The front closes a freezer drawer and takes the whole pull of its handle. When the drawer is frozen in, that is a 100 N jerk, shared by two handle fixings 45 mm each side of the centre line.

Take the upper face of the tray's floor as z = 0 and the front's outer face as x = 0. The tray is 0.6 mm stainless sheet. Its floor and side lips begin at x = 2; the lips stand 131.6 mm apart inside and reach z = 14.4. The frame's sheet above lies at z = 49.6. Right behind the front comes a plate 127.76 mm wide and 85.48 mm deep, which must lift straight out; the next divider's face is at x = 92.4.

The drawer lives at -86 °C and is washed and autoclaved at 121 °C. Plan for 3,000 a year.

The pull has to reach both the floor and the lips, so the plate gets a foot and two wings that lap inside the tray and are spot welded there. It is laser cut from 1.0 mm stainless steel 304 and bent on the press brake, wings first, then the foot between them.

Thickness follows from the jerk. Each fixing passes on 50 N at 20.3 mm from a wing, or 1,015 N·mm. On the 45.9 mm of height at the wing that is 133 MPa; 0.6 mm sheet would see 369 MPa by the same sum.

The wings are 18 mm deep, which gives 16 mm of lap on the lips. They stand 129.6 mm apart inside and leave the plate 1.8 mm of play. The foot is 12 mm deep. Notches of 2.5 mm between foot and wings keep the bends apart and let water out. The top stays 1.2 mm under the sheet above, and the wings' free corners have a 2 mm radius.

The part in OpenSCAD (millimetres):

```openscad
// Drawer front. Thicker than the tray, since it takes the handle's pull; its foot and wings are welded inside the tray.

$fn = 96;

WIDTH = 138;
SHEET = 0.6;
SHELF_T = 0.8;
POST_T = 1.0;
FRONT_T = 1.0;
CORNER_R = 2;
CORE_W = WIDTH - POST_T - SHEET;  // between the frame's two sides
SIDE_PLAY = 2;  // the drawer's sideways play in the frame, both sides together
DRAWER_W = CORE_W - 2 * SHELF_T - SIDE_PLAY;
DRAWER_H = 49;
// the front's laps inside the tray
FRONT_WING = 18;
FRONT_FOOT = 12;
FRONT_NOTCH = 2.5;
FRONT_W = DRAWER_W - 2 * SHEET;
FRONT_H = DRAWER_H - SHEET;

eps = 0.01;

// Rectangle from the origin, with its corner there rounded.
module rounded_corner(a, b, r) {
    steps = $fn / 4;
    polygon(concat(
        [for (i = [0 : steps]) [r - r * cos(90 * i / steps), r - r * sin(90 * i / steps)]],
        [[a, 0], [a, b], [0, b]]
    ));
}

// Section of a sheet bent once, with legs a along x and b along y; inner radius t.
module folded(a, b, t) {
    difference() {
        rounded_corner(a, b, 2 * t);
        translate([t, t]) rounded_corner(a, b, t);
    }
}

module foot() {
    rotate([90, 0, 0])
        linear_extrude(FRONT_W - 2 * FRONT_NOTCH, center = true)
            folded(FRONT_FOOT, FRONT_NOTCH + eps, FRONT_T);
}

// Side view of the wings, with their free corners rounded.
module wing_outline() {
    hull() {
        translate([-1, FRONT_NOTCH]) square([1, FRONT_H - FRONT_NOTCH]);
        for (z = [FRONT_NOTCH + CORNER_R, FRONT_H - CORNER_R])
            translate([FRONT_WING - CORNER_R, z]) circle(CORNER_R);
    }
}

module wings() {
    intersection() {
        linear_extrude(FRONT_H + 1)
            for (side = [0, 1])
                mirror([0, side])
                    translate([0, -FRONT_W / 2])
                        folded(FRONT_WING + 1, FRONT_W / 2 + eps, FRONT_T);
        rotate([90, 0, 0])
            linear_extrude(FRONT_W + 2, center = true)
                wing_outline();
    }
}

union() {
    foot();
    wings();
}
```
